The upper cover of a waterproof servo, 20,000 a year, closes the gear room, mounts the servo and stops its output 95° each side of +y at 2.94 N·m. From the centre of its 20 × 40.4 mm joint face it holds, on the line x = 0, a 10 × 3 mm bearing at y 9.9 from height 11.7 (310 N) with a 6 × 1 mm O-ring above it on a 6 mm shaft, and two bushes with thrust faces at 11.5: one 4.5 mm with a 5.3 × 0.4 mm flange at y -0.95 (310 N), one 4 mm at y -9.65 (130 N). Four 2 mm thread-forming screws at ±7.2, ±17.4 reach height 8.7; chassis fixings need 4.3 mm holes at 10 × 49.5 mm with the mounting face at 2.5; the output's lug, 2.4 mm wide, sweeps to radius 8.2 between heights 8 and 11.3; and a gear deck must be held down at its corners, height 1.5, and at its edges near y 3.7, height -0.5. The middle case's spigot, 0.5 mm thick and 1.35 mm inside the outline, stands 1.4 mm into the cover, with a silicone gasket 0.7 mm wide and 0.85 mm high round its foot. Four gear wheels must run free: at y -0.95 one 15 mm across between heights -0.15 and 0.85 and one 14.8 mm across between 8.45 and 11.25, at y -9.65 one 13.8 mm across between 1.35 and 3.05, and at y 9.9 one 16.7 mm across between 3.5 and 8.

Bearing seats, mounting tabs, stops and screw bosses in one piece call for a moulding, in PA6-GF30 for stiffness. The mould parts at the tabs' underside and the core forms the whole inside.

Side walls are 1.25 mm. The bearing housing is 12.4 mm across, and a 1 mm rib ties it to both bush bosses, because their loads push against each other through the gears. The O-ring's room is 7.65 mm, which squeezes it about 17 %.

The stops are wedges on the side walls, thickening from 1.3 mm at the nose toward the wall. At a lever of 6.7 mm each takes 440 N, about 55 MPa on the contact face.

The screws bite in pilots 8 mm deep, drafted from 1.8 mm at the mouth to 1.6 mm, and the same bosses press on the deck's corners. Two ribs reach down to 0.05 mm above its edges. The tabs are 3 mm thick, each stiffened by a sloping rib 1.5 mm wide.

The model, in build123d:

```python
"""Top cover. Heights are from the servo's base: the joint face lies at z = 25.2."""

import math
from build123d import *

WIDTH, LENGTH, CORNER = 20, 40.4, 1.6
BAND_TOP = 25.2
SHOULDER = 38.1
TOP = 40.4
BOSS_TOP = 41.8
WALL, ROOF = 1.25, 1.2  # side walls; shoulder and bearing housing
DRAFT, PIN_DRAFT = 0.5, 0.7  # on walls; on core pins and bosses
EDGE, BLEND = 0.3, 0.2  # radius on the cover's outer edges; on tabs and ribs
PLAY, FIT = 0.05, 0.1  # a side: on pilots; between moulded and milled faces
SCREW_INSET = 2.8
SCREW_X, SCREW_Y = WIDTH / 2 - SCREW_INSET, LENGTH / 2 - SCREW_INSET
SCREW_HOLE, SCREW_PILOT, SCREW_BOSS, PILOT_DEPTH = 2.2, 1.6, 1.8, 8
SPIGOT_INSET = WALL + FIT
SPIGOT_H = 1.4
SPIGOT_WALL = 0.5
LIP = 0.45
GLAND_DEPTH = 0.65
OUTPUT_Y, LAST_CENTRES, OTHER_CENTRES = 9.9, 10.85, 8.7
CENTRE_Y = OUTPUT_Y - LAST_CENTRES
MOTOR_Y = CENTRE_Y - OTHER_CENTRES
WHEEL_Z = [25.05, 26.55, 33.65, 28.7]  # underside of each stage's wheel
PIN_D = 2.46
PINION_JOURNAL_D = 1.985
PIN_END_ROOM = 0.25
PIN_BUSH_D = 4.5
JOURNAL_BUSH_D = 4
BUSH_L = 2.2
BUSH_PRESS = 0.04
BUSH_BOSS = 6.7
BUSH_FLANGE_D, BUSH_FLANGE_T = 5.3, 0.4  # of the pin bushes
COVER_BUSH_Z = 36.7
BEARING_D = 10
BEARING_W = 3
UPPER_BEARING_Z = 36.9
BEARING_SEAT = 9.97
STOP_LUG_W = 2.4
STOP_LUG_TOP = 36.5
STOP_ANGLE = 95
SEAL_ROOM_D = 7.65
SEAL_ROOM_H = 1.2
TAB_W, TAB_SPAN, TAB_Z, TAB_T = 17.2, 54.6, 27.7, 3
MOUNT_ALONG, MOUNT_ACROSS, MOUNT_HOLE, MOUNT_SLOT = 49.5, 10, 4.3, 3.6  # standard-size servo mounting pattern; a closed chassis opening is 42 x 20.5, entered lead first
RIB_W, RIB_ROOT, RIB_TIP = 1.5, 3.4, 0.8
CROWN_W, CROWN_FOOT_Y, CROWN_TOP_Y, CROWN_DRAFT = 18.6, -16.7, -15.1, 3
CROWN_CEILING = COVER_BUSH_Z + BUSH_L
BOSS_D, SHAFT_HOLE = 13, 6.2
LABEL_W = 15.6
LABEL_L = 10.6
LABEL_Y = -8.8
LABEL_R = 0.5
LABEL_RECESS = 0.3
OMEGA_Y, OMEGA_R, OMEGA_W, OMEGA_DEPTH = -1.3, 3.3, 0.8, 0.25
STOP_NOSE, STOP_NOSE_T, STOP_ROOT_T, STOP_Z = 5.3, 1.3, 4.6, WHEEL_Z[2]  # wedges on the side walls, clear of the bearing's way in
INNER_RIB = 1
KEEPER_X, KEEPER_Y = 6.7, 3.7  # a rib on each side wall, in the nook between the wheels
POCKET_INSET, POCKET_CORNER = SPIGOT_INSET + SPIGOT_WALL, 2  # the middle case's pocket, milled for the deck
DECK_TOP = 24.7
DECK_RIM = BAND_TOP + SPIGOT_H + FIT
OUTPUT_ANGLE = 90  # mid travel: the stop lug points along +y
UP = (Align.CENTER, Align.CENTER, Align.MIN)
SCREW_PLACES = [(sx * SCREW_X, sy * SCREW_Y) for sx in (-1, 1) for sy in (-1, 1)]


def level(z):
    return Plane.XY.offset(z)


def lean(height, draft=DRAFT):
    return height * math.tan(math.radians(draft))


def joint_outline(inset):
    """So far inside the case's outline, with its corners about the case screws."""
    with BuildSketch() as outline:
        RectangleRounded(WIDTH - 2 * inset, LENGTH - 2 * inset, SCREW_INSET - inset)
    return outline.sketch


def pocket_outline(inset=0.0):
    with BuildSketch() as outline:
        RectangleRounded(WIDTH - 2 * (POCKET_INSET + inset), LENGTH - 2 * (POCKET_INSET + inset), POCKET_CORNER - inset)
    return outline.sketch


def crown_outline(inset=0.0):
    """The raised top: square at the motor end, round about the output."""
    with BuildSketch() as outline:
        with Locations((0, OUTPUT_Y)):
            Circle(CROWN_W / 2 - inset)
            Rectangle(CROWN_W - 2 * inset, OUTPUT_Y - CROWN_FOOT_Y - inset, align=(Align.CENTER, Align.MAX))
    return outline.sketch


with BuildPart() as crown:
    extrude(level(SHOULDER) * crown_outline(), TOP - SHOULDER, taper=CROWN_DRAFT)
    slope = Plane((0, CROWN_FOOT_Y, SHOULDER), z_dir=(0, TOP - SHOULDER, CROWN_FOOT_Y - CROWN_TOP_Y))
    split(bisect_by=slope, keep=Keep.TOP)
    fillet(crown.edges().group_by(Axis.Z)[-1] + crown.faces().sort_by(Axis.Y)[0].edges().group_by(Axis.Z)[1], EDGE)
with BuildPart() as room:
    extrude(level(BAND_TOP) * joint_outline(WALL), SHOULDER - ROOF - BAND_TOP, taper=DRAFT)
    extrude(level(BAND_TOP) * joint_outline(LIP), GLAND_DEPTH)
    extrude(level(UPPER_BEARING_Z) * crown_outline(WALL), CROWN_CEILING - UPPER_BEARING_Z, taper=CROWN_DRAFT)
    chamfer(room.edges().group_by(Axis.Z)[-1].sort_by(Axis.Y)[0], WALL)
    with Locations(*[(x, y, DECK_RIM) for x, y in SCREW_PLACES]):
        Cone(SCREW_BOSS, SCREW_BOSS + lean(TOP - DECK_RIM, PIN_DRAFT), TOP - DECK_RIM, align=UP, mode=Mode.SUBTRACT)
    with BuildSketch(level(UPPER_BEARING_Z)):  # bearing housing and bush bosses, tied by a rib
        with Locations((0, OUTPUT_Y)):
            Circle(BEARING_D / 2 + ROOF)
        with Locations((0, CENTRE_Y), (0, MOTOR_Y)):
            Circle(BUSH_BOSS / 2)
        with Locations((0, MOTOR_Y)):
            Rectangle(INNER_RIB, OUTPUT_Y - MOTOR_Y, align=(Align.CENTER, Align.MIN))
    extrude(amount=TOP - UPPER_BEARING_Z, mode=Mode.SUBTRACT)
    with BuildSketch(level(TOP)):  # the two hard stops, which meet the lug's flanks flat
        face = STOP_LUG_W / 2 - lean(TOP - STOP_LUG_TOP)
        with Locations(Location((0, OUTPUT_Y), OUTPUT_ANGLE - STOP_ANGLE)):
            Polygon((STOP_NOSE, -face), (STOP_NOSE, -face - STOP_NOSE_T), (CROWN_W / 2, -face - STOP_ROOT_T), (CROWN_W / 2, -face), align=None)
        mirror(about=Plane.YZ)
    extrude(amount=STOP_Z - TOP, dir=(0, 0, 1), taper=DRAFT, mode=Mode.SUBTRACT)
with BuildPart() as keepers:  # they reach down inside the spigot and hold the deck's edges in their pocket
    foot, reach = DECK_TOP + PLAY, WIDTH / 2 - WALL + FIT - KEEPER_X
    with BuildSketch(level(foot)):
        with Locations(*[(side * (KEEPER_X + reach / 2), KEEPER_Y) for side in (-1, 1)]):
            Rectangle(reach, INNER_RIB)
    extrude(amount=TOP - ROOF - foot, taper=-DRAFT)
    with BuildSketch(level(foot)):
        Rectangle(WIDTH, LENGTH)
        add(pocket_outline(FIT), mode=Mode.SUBTRACT)
    extrude(amount=DECK_RIM - foot, mode=Mode.SUBTRACT)
with BuildPart() as tabs:
    with BuildSketch(level(TAB_Z)):
        Rectangle(TAB_W, TAB_SPAN)
    extrude(amount=TAB_T, taper=DRAFT)
    fillet(tabs.edges() - tabs.edges().group_by(Axis.Z)[0], BLEND)
    with Locations((0, 0, TAB_Z)), GridLocations(MOUNT_ACROSS, MOUNT_ALONG, 2, 2):
        Cone(MOUNT_HOLE / 2, MOUNT_HOLE / 2 + lean(TAB_T), TAB_T, align=UP, mode=Mode.SUBTRACT)
    with BuildSketch(level(TAB_Z + TAB_T)):
        with GridLocations(MOUNT_ACROSS, MOUNT_ALONG + MOUNT_HOLE, 2, 2):
            Rectangle(MOUNT_SLOT, MOUNT_HOLE)
    extrude(amount=-TAB_T, taper=DRAFT, mode=Mode.SUBTRACT)
with BuildPart() as ribs:
    with BuildSketch(level(TAB_Z)):
        Rectangle(RIB_W + 2 * lean(TAB_T), TAB_SPAN)
    extrude(amount=TAB_T + RIB_ROOT + 1, taper=DRAFT)
    for end in (-1, 1):
        fall = (0, end * (RIB_ROOT - RIB_TIP), (TAB_SPAN - LENGTH) / 2)
        split(bisect_by=Plane((0, end * LENGTH / 2, TAB_Z + TAB_T + RIB_ROOT), z_dir=fall), keep=Keep.BOTTOM)
    fillet(ribs.edges().filter_by_position(Axis.Z, TAB_Z + TAB_T + RIB_TIP - BLEND, TOP), BLEND)
with BuildPart() as cover:
    with BuildSketch(level(TAB_Z), mode=Mode.PRIVATE) as parting:
        RectangleRounded(WIDTH, LENGTH, CORNER)
    extrude(parting.sketch, SHOULDER - TAB_Z, taper=DRAFT)
    fillet(cover.edges().group_by(Axis.Z)[-1], EDGE)
    extrude(parting.sketch, BAND_TOP - TAB_Z)
    add([crown.part, tabs.part, ribs.part])
    with Locations((0, OUTPUT_Y, TOP)):
        Cone(BOSS_D / 2, BOSS_D / 2 - lean(BOSS_TOP - TOP, CROWN_DRAFT), BOSS_TOP - TOP, align=UP)
    fillet(cover.edges().group_by(Axis.Z)[-1], EDGE)
    with BuildSketch(level(TOP)):
        with Locations((0, LABEL_Y)):
            RectangleRounded(LABEL_W, LABEL_L, LABEL_R)
    extrude(amount=-LABEL_RECESS, mode=Mode.SUBTRACT)
    with BuildSketch(level(TOP)):  # omega groove over the centre pin
        with Locations((0, OMEGA_Y)):
            Circle(OMEGA_R)
            Rectangle(WIDTH, OMEGA_W, align=(Align.CENTER, Align.MAX))
            Circle(OMEGA_R - OMEGA_W, mode=Mode.SUBTRACT)
            Rectangle(2 * (OMEGA_R - OMEGA_W), OMEGA_R, align=(Align.CENTER, Align.MAX), mode=Mode.SUBTRACT)
        with Locations((0, OMEGA_Y - OMEGA_W)):
            Rectangle(WIDTH, OMEGA_R, align=(Align.CENTER, Align.MAX), mode=Mode.SUBTRACT)
    extrude(amount=-OMEGA_DEPTH, mode=Mode.SUBTRACT)
    add(room.part, mode=Mode.SUBTRACT)
    add(keepers.part)
    with Locations((0, OUTPUT_Y, UPPER_BEARING_Z)):  # bearing seat with its lead-in, seal room, shaft hole
        Cylinder(BEARING_SEAT / 2, BEARING_W, align=UP, mode=Mode.SUBTRACT)
        Cone(BEARING_SEAT / 2 + EDGE, BEARING_SEAT / 2, EDGE, align=UP, mode=Mode.SUBTRACT)
        Cylinder(SEAL_ROOM_D / 2, BEARING_W + SEAL_ROOM_H, align=UP, mode=Mode.SUBTRACT)
        Cylinder(SHAFT_HOLE / 2, BOSS_TOP - UPPER_BEARING_Z, align=UP, mode=Mode.SUBTRACT)
        with Locations((0, 0, BEARING_W)):
            Cone(SEAL_ROOM_D / 2 + EDGE / 2, SEAL_ROOM_D / 2, EDGE, align=UP, mode=Mode.SUBTRACT)
    for y, seat, pin in ((CENTRE_Y, PIN_BUSH_D - BUSH_PRESS, PIN_D), (MOTOR_Y, JOURNAL_BUSH_D - BUSH_PRESS, PINION_JOURNAL_D)):
        with Locations((0, y, UPPER_BEARING_Z)):  # bush seats
            Cylinder(seat / 2, CROWN_CEILING - UPPER_BEARING_Z, align=UP, mode=Mode.SUBTRACT)
            Cone(seat / 2 + EDGE / 2, seat / 2, EDGE, align=UP, mode=Mode.SUBTRACT)
            Cylinder(pin / 2 + EDGE, CROWN_CEILING + PIN_END_ROOM - UPPER_BEARING_Z, align=UP, mode=Mode.SUBTRACT)
    with Locations((0, CENTRE_Y, COVER_BUSH_Z)):
        Cylinder(BUSH_FLANGE_D / 2 + PLAY, BUSH_FLANGE_T, align=UP, mode=Mode.SUBTRACT)
    with Locations(*[(x, y, DECK_RIM) for x, y in SCREW_PLACES]):
        Cone(SCREW_PILOT / 2 + lean(PILOT_DEPTH, PIN_DRAFT), SCREW_PILOT / 2, PILOT_DEPTH, align=UP, mode=Mode.SUBTRACT)
        Cone(SCREW_HOLE / 2, SCREW_PILOT / 2, EDGE, align=UP, mode=Mode.SUBTRACT)

result = cover.part
```
